Needed: 600 a year, two to a robot wrist, one at each end of a steel sleeve.

- A 15 mm shaft turns inside the sleeve. The washers locate it endways.
- The sleeve is 83.0 mm long. On the shaft, a gear's back and a shoulder face each other 89.0 mm apart, with the sleeve between them. A 1 mm circlip in a 1.1 mm groove holds the gear on, so the gear can slip 0.1 mm further from the shoulder.
- Wanted end play: 0.1 mm in all.
- Contact faces: gear hub 26 mm across, shaft shoulder 28; the sleeve's front face is open up to 22 mm, its rear face is 33.6 mm across.
- Surrounding bore: 34 mm at the rear; 30 mm at the front, in a second gear that sits on the sleeve.
- The gear pushes its washer with about 40 N in steady running and 110 N at peak.
- Shaft speed up to 3,325 rpm, the sleeve still or turning; greased.

Of the 89 mm between gear and shoulder the sleeve takes 83. Two washers of 3.00 mm fill the remaining 6 mm, and the circlip's slack of 0.1 mm in its groove is the end play. Washers of 2.95 mm would add another 0.1 mm and make it 0.2 mm, twice what is asked for. Making both alike leaves one piece to stock.

All other faces here are steel, so the washer is phosphor bronze, turned and parted from bar.

The bore is 15.2 mm, to turn freely on the shaft. The outside is 28 mm, the size of the shoulder, and stays about 1 mm clear all round in the 30 mm bore at the front, and 3 mm in the 34 mm bore at the rear. At the front, gear and sleeve overlap only between 22 and 26 mm, about 150 mm². The peak 110 N puts 0.7 MPa there, steady running under 0.3. The pressure is low but the rubbing fast, so wear is to be checked on test.

CAD program (build123d, mm):

```python
"""Thrust washer."""

import math
from collections import namedtuple
from build123d import *

PITCH = {3: 0.5, 4: 0.7, 5: 0.8, 6: 1, 8: 1.25, 10: 1.5, 12: 1.75, 13.16: 1.337, 16: 2, 20: 2.5}
CLEAR = {3: 3.4, 4: 4.5, 5: 5.5, 6: 6.6, 8: 9, 10: 11, 12: 13.5, 16: 17.5, 20: 22}
COUNTERSINK = 2.24  # ISO 10642: the head across, in diameters
LEAD_IN = 0.8
Bore = namedtuple("Bore", "name floor d height rough kind", defaults=(0, "clear"))  # kind: clear, fit or face
Flat = namedtuple("Flat", "name floor length width height cutter")
Holes = namedtuple("Holes", "name mouth points d depth kind sink", defaults=("through", None))
Turned = namedtuple("Turned", "start outside inside groove cone flare", defaults=((), None, None, None))  # steps of (diameter, up to z); cone, flare: radial, long
THRUST_WASHER = Turned(0, [(28, 3)], [(15.2, 3)])  # one at each end of the sleeve; the circlip's 0.1 of slack is the end play


def outline(points):
    """A face through corners (x, y), or (x, y, radius) where one is rounded."""
    corners, edges = [], []
    for k, point in enumerate(points):
        before, here, after = (Vector(*p[:2]) for p in (points[k - 1], point, points[(k + 1) % len(points)]))
        a, b = (before - here).normalized(), (after - here).normalized()
        if len(point) == 2:
            corners.append([here])
            continue
        half, radius = math.radians(a.get_angle(b)) / 2, point[2]
        corners.append([here + a * (radius / math.tan(half)), here + (a + b).normalized() * (radius / math.sin(half) - radius), here + b * (radius / math.tan(half))])
    for corner, following in zip(corners, corners[1:] + corners[:1]):
        if len(corner) == 3:
            edges.append(Edge.make_three_point_arc(*corner))
        edges.append(Edge.make_line(corner[-1], following[0]))
    return Face(Wire(edges))


def spun(points, plane=Plane.XY, angle=360):
    """A half section (r, z) revolved about the plane's z; a sector lies evenly about its x."""
    return plane.location * Solid.revolve(Plane.XZ * outline(points), angle, Axis.Z).rotate(Axis.Z, -angle / 2)


def oblong(x0, x1, y0, y1, radius):
    return [(x0, y0, radius), (x1, y0, radius), (x1, y1, radius), (x0, y1, radius)]


def turned_lines(piece, edge=0.5):
    """Outer and inner line (r, z) of a turned piece, with a lead-in on every free edge."""
    def line(steps, way):
        points, low = [], piece.start
        for k, (d, high) in enumerate(steps):
            for z, other, inward in ((low, k - 1, 1), (high, k + 1, -1)):
                free = (d - steps[other][0]) * way / 2 if 0 <= other < len(steps) else 1
                cut = min(edge, (high - low) / 3) if free > edge and d else 0
                points += [(d / 2 - way * cut, z), (d / 2, z + inward * cut)][::inward] if cut else [(d / 2, z)]
            low = high
        return points
    end = piece.outside[-1][1]
    outer, inner = line(piece.outside, 1), line(piece.inside, -1) or [(0, piece.start), (0, end)]
    if piece.cone:
        outer[:2] = [(outer[1][0] - piece.cone[0], piece.start), (outer[1][0], piece.start + piece.cone[1])]
    if piece.flare:
        r, (wider, length) = inner[1][0], piece.flare
        inner = [(r + wider, piece.start), (r, piece.start + length), (r, end - length), (r + wider, end)]
    return outer, inner


def half_section(piece, edge=0.5):
    outer, inner = turned_lines(piece, edge)
    return Plane.XZ * outline(outer + inner[::-1])


def tap_drill(size):
    return round(size - PITCH[size], 1)


def countersink(holes):
    return round(COUNTERSINK * next(size for size, clear in CLEAR.items() if clear == holes.d), 2)


def hole_section(holes):
    r, depth = holes.d / 2, holes.depth
    if holes.kind == "tap":
        core, floor = tap_drill(holes.d) / 2, depth + 2 * PITCH[holes.d]
        return [(0, 0), (0, -floor), (core, -floor), (core, -depth), (r, -depth), (r, 0)]
    if holes.kind == "ream":
        return [(0, 0), (0, -depth - 1), (r - 0.1, -depth - 1), (r - 0.1, -depth), (r, -depth), (r, 0)]
    mouth = [(r, -holes.sink[1]), (holes.sink[0] / 2, -holes.sink[1]), (holes.sink[0] / 2, 0)] if holes.sink else [(r, 0)]
    if "countersunk" in holes.kind:
        mouth = [(r, r - countersink(holes) / 2), (countersink(holes) / 2, 0)]
    return [(0, 0), (0, -depth), (r, -depth), *mouth]


def machine(cuts):
    """Takes seats, flats and holes out of the piece that is being built."""
    for cut in cuts:
        if isinstance(cut, Flat):
            shape = oblong(-cut.length / 2, cut.length / 2, -cut.width / 2, cut.width / 2, cut.cutter / 2)
            extrude(cut.floor * outline(shape), cut.height, dir=cut.floor.z_dir, mode=Mode.SUBTRACT)
        elif isinstance(cut, Bore):
            r, h = cut.d / 2, cut.height
            mouth = [(r, h - LEAD_IN), (r + LEAD_IN, h)] if cut.kind == "fit" else [(r, h)]
            add(spun([(0, 0), (r, 0), *mouth, (0, h)], cut.floor), mode=Mode.SUBTRACT)
    holes = [cut.mouth.location * Pos(x, y) * spun(hole_section(cut)) for cut in cuts if isinstance(cut, Holes) for x, y in cut.points]
    if holes:
        add(holes, mode=Mode.SUBTRACT)


def groove_ring(groove):
    floor, clear = groove.d / 2, groove.land - groove.d / 2
    return spun([(floor, groove.low), (clear, groove.low), (clear, groove.low + groove.width), (floor, groove.low + groove.width)])


piece = THRUST_WASHER
cuts = ()
edge = 0.5

with BuildPart() as part:
    revolve(half_section(piece, edge))
    if piece.groove:
        add(groove_ring(piece.groove), mode=Mode.SUBTRACT)
    machine(cuts)

result = part.part
```
